The port aileron of a 3.6 m drone hangs on three pin hinges, which need something firm inside a foam-cored wing with 1.2 mm plastic skins. Along the hinge line, from the aileron's inner end, the hinges sit at 45, 345 and 620 mm; the aileron is 662 mm long. Each hinge has a 4.8 mm round shank that reaches 32 mm ahead of the hinge line.

The aileron's nose is round, with a radius of 14 mm about that line, and swings 20° each way. The skins' inner faces are about 29 mm apart at 15 mm ahead of the line and 34 mm at 33 mm ahead; the foam can be cut to suit. A servo's pushrod loads the aileron with up to 189 N. Three a year are needed.

Foam won't hold a hinge pin, and the skins end in the air behind it. One spruce strip solves both: it takes the shanks and closes the wing's rear as a small spar, bonded to both skins. Spruce is light for its stiffness along the grain.

The strip is 18 mm thick. Its rear face lies 15 mm ahead of the hinge line, 1 mm clear of the aileron's nose, so 17 mm of each shank stands in wood. The holes are 5 mm, which leaves room for glue round the 4.8 mm shanks.

It is 648 mm long and starts 12 mm outboard of the aileron's inner end. The upper and lower edges are bevelled as the skins converge, about 34 mm high in front and 29 mm behind, so the glue line stays even. Routing from an 18 mm board gives the thickness without planing.

CAD program (FreeCAD, mm):

```python
"""Port aileron hinge strip."""

import math
import FreeCAD as App
import Part
from FreeCAD import Vector

BOND = 0.15  # glue line
SKIN = 1.2
EDGE = 1  # half the thickness of a trailing edge
CENTRE = 144
TIP_X = 1765
WING_Y, WING_Z, INCIDENCE = 868, 795, 2
WING, CAMBER = ((CENTRE, 0, 572, 0.15), (TIP_X, 100, 396, 0.15)), 0.02  # NACA 2415
END_GAP = 2
AILERON_ROOT, AILERON_TIP, AILERON_HINGES = (1102, 447), (TIP_X - END_GAP, 416), (45, 345, 620)
COVE = 15
STRIP = 18
HINGE_HOLE = 5


def station(x):
    """Leading edge, chord, thickness and the leading edge's sweep at x along the span."""
    (x0, e0, c0, t0), (x1, e1, c1, t1) = WING
    f = (x - x0) / (x1 - x0)
    return e0 + (e1 - e0) * f, c0 + (c1 - c0) * f, c0 * t0 + (c1 * t1 - c0 * t0) * f, (e1 - e0) / (x1 - x0)


def half_thickness(u):
    """NACA four-digit thickness, at the square root u of the share of the chord."""
    return 5 * (0.2969 * u - 0.126 * u ** 2 - 0.3516 * u ** 4 + 0.2843 * u ** 6 - 0.1036 * u ** 8)


def foil(x, u, inset=0.0):
    """A point of the section at x: u runs from -1 at the lower trailing edge over 0 at the nose to 1 at the upper one."""
    edge, chord, thick, sweep = station(x)

    def outer(u):
        s = u * u
        camber = CAMBER * (s * (0.8 - s) / 0.16 if s < 0.4 else (1 - s) * (0.2 + s) / 0.36)
        return edge + s * chord, camber * chord + (thick * half_thickness(abs(u)) + EDGE * s) * math.copysign(1, u)

    (y, z), (ya, za), (yb, zb) = outer(u), outer(u - 1e-5), outer(u + 1e-5)
    step = math.hypot(yb - ya, zb - za)
    ny, nz = (za - zb) / step, (yb - ya) / step
    depth = inset * math.hypot(1, ny * sweep)
    return Vector(x, y - depth * ny, z - depth * nz)


def surface_z(x, y, side):
    edge, chord, *_ = station(x)
    return foil(x, side * math.sqrt((y - edge) / chord)).z


def core_section(x, inset=SKIN + BOND, end=0.96, count=56):
    points = [foil(x, -end + 2 * end * k / count, inset) for k in range(count + 1)]
    curve = Part.BSplineCurve()
    curve.interpolate(Points=points, Parameters=[float(k) for k in range(count + 1)])
    return Part.Wire([curve.toShape(), Part.LineSegment(points[-1], points[0]).toShape()])


def core_blank():
    return Part.makeLoft([core_section(s[0]) for s in WING], True, True)


AT_WING = App.Placement(Vector(0, WING_Y, WING_Z), App.Rotation(Vector(1, 0, 0), -INCIDENCE))


def hinge_place():
    """x along the hinge line from the control's root, y level for the parts that stand still."""
    root, tip = (AT_WING.multVec(Vector(x, y, (surface_z(x, y, 1) + surface_z(x, y, -1)) / 2)) for x, y in (AILERON_ROOT, AILERON_TIP))
    along = (tip - root).normalize()
    aft = Vector(0, 1, 0)
    return App.Placement(root, App.Rotation(along, aft, along.cross(aft), "XYZ"))


STRIP_AT = hinge_place() * App.Placement(Vector(0, -COVE, 0), App.Rotation(Vector(1, 0, 0), 90))  # z ahead, from the strip's rear face


def strip_span():
    """A hinge strip's ends and holes along its hinge line."""
    return (12, round(math.dist(AILERON_ROOT, AILERON_TIP) - 2)), AILERON_HINGES


(start, end), holes = strip_span()
room = core_blank().transformed((STRIP_AT.inverse() * AT_WING).toMatrix())
strip = Part.makeBox(end - start, 80, STRIP, Vector(start, -40, 0)).common(room)
for x in holes:
    strip = strip.cut(Part.makeCylinder(HINGE_HOLE / 2, STRIP + 2, Vector(x, 0, -1)))

result = strip
Part.show(result)
```
